The driver's platform of a cart folds up by 90 degrees about this part, by hand and several times a shift. It passes through 20 mm holes in two square steel posts with 4 mm walls, whose inner faces are 347 mm and outer faces 467 mm apart. The platform's two 8 mm brackets, also with 20 mm holes, sit just inside the posts. At each end an 8 mm thick disc, held by an M8 x 20 screw, keeps it in. A driver at one corner of the platform can put the whole 9.4 kN pull on one bracket. It stands in the wet and is needed 60 times a year.

Bracket and post wall almost touch, and shear the pin between them with 9,400 / 313 mm² = 30 MPa. The lever from the middle of the bracket to the middle of the wall is about 6.5 mm, so bending adds 61 N m on 785 mm³, or 78 MPa. C45 is ample. A thinner pin would carry the load too, but would rattle in the 20 mm holes.

It is a plain bar, turned to 19.944 mm and zinc-plated 8 µm thick. The plating brings it to 19.96 mm, the size in the model, so that it slides through six holes in line with 0.04 mm of play. Blackening would hardly keep rust off in the wet, and rust would fill that play and make the platform stick. The pin goes in greased, which helps to keep water out of the holes.

The length is 467.6 mm, 0.6 mm more than the distance over the posts. The end discs therefore tighten against the pin and not against the posts. The tubes are not squeezed, and the pin stays free to turn.

Each end has an M8 thread 16 mm deep. The screw reaches 12 mm into it through the 8 mm disc.

The model, in build123d:

```python
"""Platform pin."""

import math
from build123d import *

PITCH = {2.5: 0.45, 3: 0.5, 4: 0.7, 5: 0.8, 6: 1, 8: 1.25, 10: 1.5, 12: 1.75, 16: 2, 20: 2.5}
TAP_DRILL = {2.5: 2.05, 3: 2.5, 4: 3.3, 5: 4.2, 6: 5, 8: 6.8, 10: 8.5, 12: 10.2, 16: 14, 20: 17.5}
DRILL_POINT = 140
PLAY = 0.04  # comes off a pilot or a pin that slides in
WELD_PLAY = 0.6  # the pin is this much longer than the distance over the welded posts
POST = 60
POST_YS = (-567, -160)
STATION_W = POST_YS[1] - POST_YS[0] - POST
PLATFORM_PIN = 20
PLATFORM_PIN_L = STATION_W + 2 * POST + WELD_PLAY
OVER = Rot(180, 0, 0)
UP = (Align.CENTER, Align.CENTER, Align.MIN)
DOWN = (Align.CENTER, Align.CENTER, Align.MAX)


def outline(points):
    """A face through (x, y) or (x, y, corner radius)."""
    corners, path = [Vector(*p[:2]) for p in points], []
    for k, here in enumerate(corners):
        a, b = (corners[k - 1] - here).normalized(), (corners[(k + 1) % len(corners)] - here).normalized()
        r, angle = points[k][2] if len(points[k]) > 2 else 0, math.radians(a.get_angle(b)) / 2
        path.append((here + a * (r / math.tan(angle)), here + (a + b).normalized() * (r / math.sin(angle) - r), here + b * (r / math.tan(angle))) if r else (here,))
    arcs = [Edge.make_three_point_arc(*p) for p in path if len(p) == 3]
    lines = [Edge.make_line(p[-1], q[0]) for p, q in zip(path, path[1:] + path[:1]) if (p[-1] - q[0]).length > 1e-6]
    face = Face(Wire(arcs + lines))
    return face if face.normal_at().Z > 0 else -face


def half(points):
    """The half section of a round piece about z, through (diameter, z), (diameter, z, chamfer) or (diameter, z, -radius)."""
    corners, path = [Vector(p[0] / 2, p[1]) for p in points], []
    for k, here in enumerate(corners):
        edge = points[k][2] if len(points[k]) > 2 else 0
        ends = [here + (other - here).normalized() * edge for other in (corners[k - 1], corners[(k + 1) % len(corners)])]
        path += [(end.X, end.Y) for end in ends] if edge > 0 else [(here.X, here.Y, -edge)]
    return Plane.XZ * outline(path)


def put(shape, places, mode=Mode.ADD):
    with Locations(*places):
        add(shape, mode=mode)


def post(places, d, length, mode=Mode.ADD):
    """Round bars from each place, up its z or, with a negative length, down."""
    with Locations(*places):
        Cylinder(d / 2, abs(length), align=UP if length > 0 else DOWN, mode=mode)


def tap(places, d, depth):
    """Blind tapped holes down from each place, drilled three pitches deeper."""
    core, deep = TAP_DRILL[d], depth + 3 * PITCH[d]
    tip = deep + core / 2 / math.tan(math.radians(DRILL_POINT / 2))
    put(Solid.revolve(half([(0, 0), (d, 0), (d, -depth), (core, -depth), (core, -deep), (0, -tip)]), 360, Axis.Z), places, Mode.SUBTRACT)


def ends(places, length):
    """Both ends of something that is centred on each place, looking outward."""
    return [at * turn * Pos(0, 0, length / 2) for at in places for turn in (Pos(), OVER)]


length = PLATFORM_PIN_L
with BuildPart() as pin:
    post([Pos(0, 0, -length / 2)], PLATFORM_PIN - PLAY, length)  # the size over 8 µm of zinc; it is turned to 19.944
    tap(ends([Pos()], length), 8, 16)

result = pin.part
```
